Each wheel axle of a small toy robot needs something on its inner end to keep it from sliding out. The axle is a cross section, 4.78 mm over the arms, which are 1.86 mm thick. It turns in a 4.9 mm hole whose inner face, counterbored to 6.2 mm, is our datum. With the axle in the middle of its play, its end stands 4.2 mm out of that face.

We want 0.3 mm between your part and the face in that position, without a gauge or any judgement by the child who fits it. A flat wall runs 3.8 mm from the axle's centre line, and there is 8 mm of room along the axle. A shove on the robot can pull the axle with 4 N. It turns at 120 rpm, dry. 100,000 a year.

The gap has to come out right by itself, so the part is a cap with a closed end. The child presses it on until the axle bottoms. The cross hole is 3.9 mm deep, which leaves 4.2 − 3.9 = 0.3 mm to the bearing face.

The hole is 4.72 mm across, 0.06 mm tight on the axle. That grip carries the 4 N pull, to be confirmed by test, and still lets go by hand. A lead-in at the mouth helps it start.

The end flange is 7.4 mm across. It runs on the face around the 6.2 mm counterbore, and clears the flat wall by 0.1 mm, or only just once the axle tilts in its bearings. The whole part is 5.0 mm long, with a 1.1 mm floor and a 6.6 mm waist between the flanges.

It is injection moulded in ABS. Two side cores form the waist, and the gate is in the middle of the closed end, away from the running face.

CAD program (FreeCAD, mm):

```python
"""Bush. Closed at its lower end, so that the axle bottoms in it and keeps its end play.

Origin on the axle's centre line, in the middle of the bush's length. The open end is up, and the bearing face lies at z = 2.8 with the axle in the middle of its play.
"""

import math

import FreeCAD as App
import Part
from FreeCAD import Vector

LEAD_IN = 0.3
CROSS_D, CROSS_ARM = 4.72, 1.8  # the cross hole grips an axle 0.06 tight
HUB_D = 7.4
BUSH_L, BUSH_WAIST, BUSH_FLANGE = 5.0, 6.6, 1.1
SIDES = (-1, 1)


def cross(z, across=CROSS_D, arm=CROSS_ARM):
    r, a = across / 2, arm / 2
    x = math.sqrt(r**2 - a**2)
    edges = []
    for quarter in range(4):
        turn = App.Rotation(Vector(0, 0, 1), 90 * quarter)
        start, tip, end, corner, following = [
            turn.multVec(Vector(px, py, z))
            for px, py in ((x, -a), (r, 0), (x, a), (a, a), (a, x))
        ]
        edges += [
            Part.Arc(start, tip, end).toShape(),
            Part.LineSegment(end, corner).toShape(),
            Part.LineSegment(corner, following).toShape(),
        ]
    return Part.Wire(edges)


def cross_hole(bottom, top):
    """The hole that grips an axle, along z, with a lead-in at its upper end."""
    neck = top - LEAD_IN
    grip = Part.Face(cross(bottom)).extrude(Vector(0, 0, neck - bottom))
    lead_in = Part.makeLoft(
        [cross(neck), cross(top, CROSS_D + 2 * LEAD_IN, CROSS_ARM + 2 * LEAD_IN)], True
    )
    return grip.fuse(lead_in)


waist = Part.makeCylinder(BUSH_WAIST / 2, BUSH_L, Vector(0, 0, -BUSH_L / 2))
flanges = [
    Part.makeCylinder(
        HUB_D / 2,
        BUSH_FLANGE,
        Vector(0, 0, way * (BUSH_L - BUSH_FLANGE) / 2 - BUSH_FLANGE / 2),
    )
    for way in SIDES
]
bush = waist.multiFuse(flanges).removeSplitter()

result = bush.cut(cross_hole(-BUSH_L / 2 + BUSH_FLANGE, BUSH_L / 2))
Part.show(result)
```
